This plate forms the inboard side of a track frame, carrying the sprocket bearing and roller axles. Datum: sprocket axis, y forward, z up.

It lies against the side of an 88.9 × 50.8 beam, y 135 to 828, centred on z 0. The 25 mm shaft passes at the datum. Its bearing bolts on with two M14, 99 apart on a line rising 35° forward; their weld nuts have 16.75 pilots. M12 axle ends sit at z −80, y 285, 425, 565 and 705, pushed up, and at z 72, y 405, pushed down; wheels enter from outside the frame. A 38.1 square tube passes through at y 171, z −44.45, touching the beam. A 44.45 square tube butts on at y 799, z 3.

The track runs at z 106 above and −106 to −114 below. In turns the sprocket pushes 400 N sideways on this plate. Mud; 120 a year.

Everything here is outline and holes in one plane, so it is laser-cut S235 plate, welded to the beam.

The side load sets the thickness. From the sprocket axis to the beam's end is 135 mm, so 400 N makes 54 N m across the plate. At 4.76 thick and 141.5 high the modulus is 534 mm³, and the stress about 101 MPa. That is why the plate keeps its full height until about y = 178, past the beam's end, before it steps down.

Each axle gets a 12.5 slot, open away from the beam, with a lead-in. Complete wheels drop in, and the load presses each axle into the closed end. The lobes stop 17 short of the track.

The rear tube's window is 38.7 square, with its top level with the beam's underside and 9.4 of plate below it. At the front the plate rises to z = 32, to leave a weld margin round the other tube.

Three 100 × 18 slots allow plug welds to the beam and save weight. The shaft hole is 44, and the nut pilots get 17.

The part in CadQuery (millimetres):

```python
"""Inner cheek, drawn flat about the sprocket axis: x is forward and y is up (the brief's y and z), and z runs through the thickness."""

from math import sin, tan
import cadquery as cq

PLATE = 4.76
PITCH = 60
LINKS = 45
TEETH = 12
TRACK_R = 136
ROCKER = 8  # the lower rollers stand this much below the end wheels, so that on hard ground only the middle of the track scrubs in a turn
AXIS_Z = TRACK_R + ROCKER
WHEELBASE = (LINKS - TEETH) * PITCH / 2
TRACK_IN_R = 106
TUBE_R = 5
BEAM_H = 50.8
BEAM_Y0, BEAM_Y1 = 135, 828
CHEEK_R, CHEEK_TOP, CHEEK_BOTTOM, SHAFT_HOLE = 68, 14, -34, 44
SHOULDER_Y, SHOULDER_RUN = BEAM_Y0 + 50, 46  # the plate keeps its full height from the sprocket onto the beam, for the sprocket's side load in a turn
LOBE_ROOT, LOBE_TIP, SLOT_W, SLOT_LEAD = 48, 22, 12.5, 17
ROLLER_D = 68
ROLLER_RISE = TRACK_IN_R - ROLLER_D / 2
ROLLER_DROP = ROLLER_RISE + ROCKER
ROLLER_PITCH, TOP_ROLLER_Y = 140, 405
ROLLER_YS = [WHEELBASE / 2 + (k - 1.5) * ROLLER_PITCH for k in range(4)]
AXLE_THREAD = 12
FRONT_TUBE, FRONT_TUBE_Y, FRONT_TUBE_Z = 44.45, 799, 147
REAR_TUBE = 38.1
REAR_PLAY = 0.6
REAR_TUBE_Z = AXIS_Z - BEAM_H / 2 - REAR_TUBE / 2  # against the underside of the beam
BOX_Y0 = 190
REAR_TUBE_Y = BOX_Y0 - REAR_TUBE / 2
UNIT_BOLTS = 99
UNIT_SLANT = 35
WELD_NUT_HOLE = 17  # takes the pilot of a DIN 929 nut M14


def outline(corners):
    """A closed wire through corners (x, y) or (x, y, radius)."""
    points = [cq.Vector(c[0], c[1]) for c in corners]
    path, end = cq.Workplane("XY"), None
    for k, (p, corner) in enumerate(zip(points, corners)):
        r = corner[2] if len(corner) > 2 else 0
        a, b = (points[k - 1] - p).normalized(), (points[(k + 1) % len(points)] - p).normalized()
        half = a.getAngle(b) / 2
        start = p + a * (r / tan(half))
        if end is None:
            path = path.moveTo(start.x, start.y)
        elif (start - end).Length > 1e-6:
            path = path.lineTo(start.x, start.y)
        end = p + b * (r / tan(half))
        if r:
            middle = p + (a + b).normalized() * (r / sin(half) - r)
            path = path.threePointArc((middle.x, middle.y), (end.x, end.y))
    return path.close()


def axle_lobe(y, way, root):
    """Corners of a lobe with an open axle slot and its lead-in; way -1 hangs down, +1 stands up."""
    axle = ROLLER_RISE if way > 0 else ROLLER_DROP
    tip, seat, half = way * (axle + SLOT_LEAD), way * (axle - AXLE_THREAD / 2), SLOT_W / 2
    flank = [(LOBE_ROOT, root, 12), (LOBE_TIP, tip, 6), (half + 2, tip), (half, tip - way * 3), (half, seat, half)]
    return [(y + way * dy, *rest) for dy, *rest in flank] + [(y - way * dy, *rest) for dy, *rest in flank[::-1]]


skirt, first = REAR_TUBE_Z - AXIS_Z - REAR_TUBE / 2 - 10, ROLLER_YS[0]
top = FRONT_TUBE_Z - AXIS_Z + FRONT_TUBE / 2 + 7
corners = [(-CHEEK_R, -CHEEK_R, CHEEK_R - 20), (40, -CHEEK_R, 30), (90, skirt, 30), (first - 34, skirt, 8), *axle_lobe(first, -1, CHEEK_BOTTOM)[1:]]
for y in ROLLER_YS[1:]:
    corners += axle_lobe(y, -1, CHEEK_BOTTOM)
corners += [(BEAM_Y1, CHEEK_BOTTOM, 4), (BEAM_Y1, top, 4), (FRONT_TUBE_Y - 32, top, 8), (FRONT_TUBE_Y - 52, CHEEK_TOP, 12)]
corners += axle_lobe(TOP_ROLLER_Y, 1, CHEEK_TOP)
corners += [(SHOULDER_Y + SHOULDER_RUN, CHEEK_TOP, 20), (SHOULDER_Y, CHEEK_R, 14), (-CHEEK_R, CHEEK_R, CHEEK_R)]

plate = (
    outline(corners)
    .pushPoints([(0, 0)])
    .circle(SHAFT_HOLE / 2)
    .polarArray(UNIT_BOLTS / 2, UNIT_SLANT, 360, 2)
    .circle(WELD_NUT_HOLE / 2)
    .pushPoints([((a + b) / 2, -8) for a, b in zip(ROLLER_YS, ROLLER_YS[1:])])  # plug-weld and lightening slots
    .slot2D(ROLLER_PITCH - 40, 18)
    .extrude(PLATE)
)

# window for the rear cross tube, its top level with the beam's underside
window = (
    cq.Workplane("XY")
    .moveTo(REAR_TUBE_Y, REAR_TUBE_Z - AXIS_Z - REAR_PLAY / 2)
    .rect(REAR_TUBE + REAR_PLAY, REAR_TUBE + REAR_PLAY)
    .extrude(PLATE)
    .edges("|Z")
    .fillet(TUBE_R)
)

result = plate.cut(window)
```
